Please design the outer, 6 kV winding of one transformer phase; we wind 1500 a year. It carries 55.6 A at 10.5 V a turn and needs 572 turns, adjustable by 14 and 28 either way through six taps. Loss is at most 1.4 kW at 75 °C. Metal cost matters more than bulk.

Heights and radii are from the coil's axis and lower end. Inside, spacer strips end at radius 147.4. The next coil limits it to 205; at the back, leads have room to 225. Edge collars, 20 high, fill both ends of the 810 height. A notch in the upper one, 16 wide, lets the start's tail out toward +93: it is cut down to 8 above the winding, and right through at the innermost layer.

Eight leads go up to a cleat 180 above the coil, 196 behind the axis: taps at ±11, ±33 and ±55 mm sideways, line ends at ±93. Each is joined by a crimp connector of 8.2 bore, 40 deep, which needs a free tail for the tool. The coil is cooled by oil.

Metal cost points to aluminium. Two enamelled strips of 12 x 2.2 in hand give 52.8 mm², or 1.05 A/mm². The highest setting needs 600 turns. At a mean length of 1.1 m that is 0.43 Ω for all of them and 0.41 for 572, so the loss is about 1.3 kW.

Ten layers of 60 turns, each about 5 thick, fill the radius from 147.5 to 203 with a 5 mm oil duct after the fourth layer. The height is 770, between the collars. The duct stops at the front, where the strip crosses over.

The outer layer is broken by 20 mm at mid height, with three taps on each side of the break, 14 turns apart. A switch that joins neighbouring taps across the break then gives all five settings. The tails rise at the back, outside the layers, and the start passes over the coil's end from the innermost layer. All stand 100 out of the coil, leaning toward their places in the cleat. Pressed round, 52.8 mm² is just 8.2 across. The connector's bore is 8.2 too, so ends of that size would have no play to go in. They are therefore pressed to 8.0 across, which leaves 0.2 of play; the 5% of metal that this displaces goes into their length and is trimmed off.

CAD program (build123d, mm):

```python
"""HV winding. Layers of strip; the outer layer is broken in its middle, with three taps to each side.

Each tail leaves its own turn and rises in paper outside the layers; the start's comes from the inner layer, over the ends of the others.
All stand 100 out of the coil, and are bent aside one by one for the crimping tool.
z = 0 is the winding's lower edge, 20 above the coil's lower end; the back is toward +y."""

from math import atan2, degrees, hypot
from build123d import *

SKID_H = 60
SKID_Z = 25
FLOOR_T = 5
FLOOR_Z = SKID_Z + SKID_H
TRAY_Z = FLOOR_Z + FLOOR_T
PACKETS = [(190, 60), (175, 96), (155, 126), (130, 150), (100, 172), (60, 190)]  # the steps of the transformer's core: sheet width, stack up to that step
CORE_W = PACKETS[0][0]
WINDOW_H = 860
FOOT_T = 5
PAD_T = 5
MOUNT_GAP = 35
FOOT_TOP = TRAY_Z + MOUNT_GAP + FOOT_T
LOWER_YOKE_Z = FOOT_TOP + PAD_T + CORE_W / 2
LIMB_L = WINDOW_H + CORE_W
CORE_Z = LOWER_YOKE_Z + LIMB_L / 2
TAP_TURNS = 14
COIL_H = 810
HV_COLLAR_H = 20
HV_H = COIL_H - 2 * HV_COLLAR_H
HV_R = (147.5, 203)
HV_DUCT_R = (167.7, 172.8)
CROSSOVER_W = 100
HV_LAYER, HV_TURN_PITCH, TAP_BREAK = 5, 12.2, 20  # ten layers of 60 turns
TAIL_W = 12
TAIL_T = 4.5
TAIL_PAPER = 1.5
TAIL_RISE = 8
TAIL_FREE, TAIL_END_D, TAIL_END_L = 60, 8, 40  # from the coil's top to the connector, and the end that is pressed round for it, with 0.2 of play in its bore
TAIL_R = HV_R[1] + TAIL_PAPER + TAIL_T / 2
PRESS_T = 20
COIL_Z = CORE_Z - WINDOW_H / 2 + PRESS_T  # the coil's lower end, above the ground under the transformer
COIL_TOP = COIL_Z + COIL_H
LEAD_Y = 196
LEAD_PITCH = 22
CLEAT_H = 30
CLEAT_Z = 1350
LINE_END_X = 93  # the two line ends stand apart from the taps
LEAD_XS = [-LINE_END_X, *[(k - 2.5) * LEAD_PITCH for k in range(6)], LINE_END_X]  # on each coil: end, six taps, start
TAPS = 6
SIDES = (-1, 1)
DOWN = (Align.CENTER, Align.CENTER, Align.MAX)


def outline(points, plane=Plane.XZ):
    """A closed sketch through (u, v) points; a third number rounds that corner."""
    with BuildSketch(plane) as sketch:
        with BuildLine():
            Polyline([point[:2] for point in points], close=True)
        make_face()
        for u, v, radius in (point for point in points if len(point) == 3):
            fillet(sketch.vertices().sort_by_distance((u, v, 0))[0], radius)
    return sketch.sketch


def ring(bore, outside, height, lead=0.0):
    with BuildPart() as part:
        with BuildSketch():
            Circle(outside / 2)
            Circle(bore / 2, mode=Mode.SUBTRACT)
        extrude(amount=height)
        if lead:
            chamfer(part.edges().filter_by(GeomType.CIRCLE).group_by(SortBy.RADIUS)[-1], lead)
    return part.part


def coil_ring(radii, height=COIL_H):
    return ring(2 * radii[0], 2 * radii[1], height)


def ducted_ring(radii, duct, height):
    """Layers with a cooling duct, which is broken in front, where the conductor crosses it."""
    with BuildPart() as part:
        add(coil_ring(radii, height))
        with BuildSketch():
            Circle(duct[1])
            Circle(duct[0], mode=Mode.SUBTRACT)
            Rectangle(CROSSOVER_W, radii[1], align=(Align.CENTER, Align.MAX), mode=Mode.SUBTRACT)
        extrude(amount=height, mode=Mode.SUBTRACT)
    return part.part


def tail_spoke(x):
    """Its own x runs from the coil's axis out through the tail whose lead passes the cleat at that x."""
    return Rot(0, 0, degrees(atan2(LEAD_Y, x)))


def tail_root(x):
    """Where that tail leaves the coil's top; its z leans toward the lead's groove in the cleat."""
    lean = atan2(hypot(x, LEAD_Y) - TAIL_R, CLEAT_Z - CLEAT_H / 2 - COIL_TOP)
    return tail_spoke(x) * Pos(TAIL_R, 0) * Rot(0, degrees(lean), 0)


(bore, r), inner, outer, top = HV_R, TAIL_R - TAIL_T / 2, TAIL_R + TAIL_T / 2, HV_H + HV_COLLAR_H
taps = [(HV_H - TAIL_W + side * (TAP_BREAK + TAIL_W)) / 2 + side * k * TAP_TURNS * HV_TURN_PITCH for k in range(TAPS // 2) for side in SIDES]
tails = [[(inner, z + TAIL_W), (r - TAIL_T, z + TAIL_W), (r - TAIL_T, z), (outer, z)] for z in (HV_H - TAIL_W, *taps)]
low, high = HV_H + TAIL_RISE, HV_H + TAIL_RISE + TAIL_T
start = [(inner, high), (bore, high), (bore, HV_H - TAIL_W), (bore + TAIL_T, HV_H - TAIL_W), (bore + TAIL_T, low), (outer, low)]
with BuildPart() as part:
    add(ducted_ring(HV_R, HV_DUCT_R, HV_H))
    with Locations((0, 0, (HV_H - TAP_BREAK) / 2)):
        add(coil_ring((r - HV_LAYER, r), TAP_BREAK), mode=Mode.SUBTRACT)
    for x, tail in zip(LEAD_XS, (*tails, start)):
        side, root = Plane(tail_spoke(x) * Plane.XZ.location), Pos(0, 0, top) * tail_root(x)
        tip = [tuple(side.to_local_coords((root * Pos(-s * TAIL_T / 2, 0, TAIL_FREE - TAIL_T)).position))[:2] for s in SIDES]
        extrude(outline([*tail, (outer, top), *tip, (inner, top)], side), TAIL_W / 2, both=True)
        with Locations(root * Pos(0, 0, TAIL_FREE + TAIL_END_L)):
            Cylinder(TAIL_END_D / 2, TAIL_END_L + TAIL_W, align=DOWN)

result = part.part
```
